The moving half of a hopper's hinge joins a 3 mm aluminium lid to a 4 mm steel pin. From the pin's axis, with x toward the hopper and z up, the lid's underside is at z = 6 and its edge at x = 0. It has 4.5 mm holes at x = 40, y = ±26. The fixed half leaves a 32 mm gap between its lugs. The hopper's wall stands at x = 16 to 20, with a notch 72 mm wide whose floor is at z = 1.5.

The lid opens 195 degrees on to ribs about 47 mm from the pin. A 30 N push on its handle, 249 mm out, then levers 129 N on to the pin. Outdoors, in sun and rain; ten a year.

The leaf has to pass through the notch, which leaves 4.5 mm under the lid. A 4 mm plate fits with 0.5 mm below it. The plate is 66 mm wide, 3 mm short of the notch on each side, and carries both lid screws.

The knuckle is 31.4 mm long in the 32 mm gap. Its flat top runs under the lid's edge, so the 129 N goes straight from the lid into the knuckle and does not bend the plate. On the pin that is 129 / (4 x 31.4) = 1 MPa.

It is printed solid in PETG, lying on the face that meets the lid, which comes out flat. The 4.3 mm eye then lies sideways in the print, so it has a teardrop roof that needs no support and leaves the leaf free to turn on the pin.

The part in CadQuery (millimetres):

```python
"""Hinge leaf."""

import math
import cadquery as cq

CLEAR = {3: 3.4, 4: 4.5, 5: 5.5}  # clearance holes
HOPPER_L = 224
HINGE_X = -128
HINGE_DROP = 6
HINGE_R = 5
HINGE_W = 60
HINGE_LUG = 14
HINGE_PIN = 4
LEAF_T = 4
LEAF_BOLT = (40, 26)
NOTCH = (72, 4.5)


def polar(r, angle):
    return r * math.cos(math.radians(angle)), r * math.sin(math.radians(angle))


HINGE_BACK = -HOPPER_L / 2 - HINGE_X  # from the pin to the wall

knuckle, eye = HINGE_W - 2 * HINGE_LUG - 0.6, HINGE_PIN + 0.3

barrel = (
    cq.Workplane("XZ", origin=(0, knuckle / 2, 0))
    .polyline([
        (-HINGE_R, -HINGE_R),
        (HINGE_R, -HINGE_R),
        (HINGE_R + 3, HINGE_DROP - LEAF_T),
        (LEAF_BOLT[0], HINGE_DROP - LEAF_T),
        (LEAF_BOLT[0], HINGE_DROP),
        (-1, HINGE_DROP),
        (-HINGE_R, 2),
    ])
    .close()
    .moveTo(0, 0)
    .circle(eye / 2)
    .extrude(knuckle)
    .edges(cq.selectors.NearestToPointSelector((-HINGE_R, 0, -HINGE_R)))
    .fillet(4.9)
    .edges(cq.selectors.NearestToPointSelector((HINGE_R, 0, -HINGE_R)))
    .fillet(5)
    .faces("<Y")
    .edges("%CIRCLE")
    .edges(cq.selectors.RadiusNthSelector(0))
    .chamfer(0.4)
)

teardrop = (
    cq.Workplane("XZ", origin=(0, knuckle / 2, 0))
    .polyline([(0, 0), polar(eye / 2, -130), (0, -0.7 * eye), polar(eye / 2, -50)])
    .close()
    .extrude(knuckle)
)

plate = (
    cq.Workplane("XY", origin=(0, 0, HINGE_DROP - LEAF_T))
    .center((HINGE_BACK + 2 + LEAF_BOLT[0] + 8) / 2, 0)
    .rect(LEAF_BOLT[0] + 8 - (HINGE_BACK + 2), NOTCH[0] - 6)
    .extrude(LEAF_T)
    .edges("|Z")
    .fillet(2)
    .faces(">Z")
    .workplane(origin=(0, 0, HINGE_DROP))
    .pushPoints([(LEAF_BOLT[0], -LEAF_BOLT[1]), LEAF_BOLT])
    .hole(CLEAR[4])
)

result = barrel.cut(teardrop).union(plate)
```
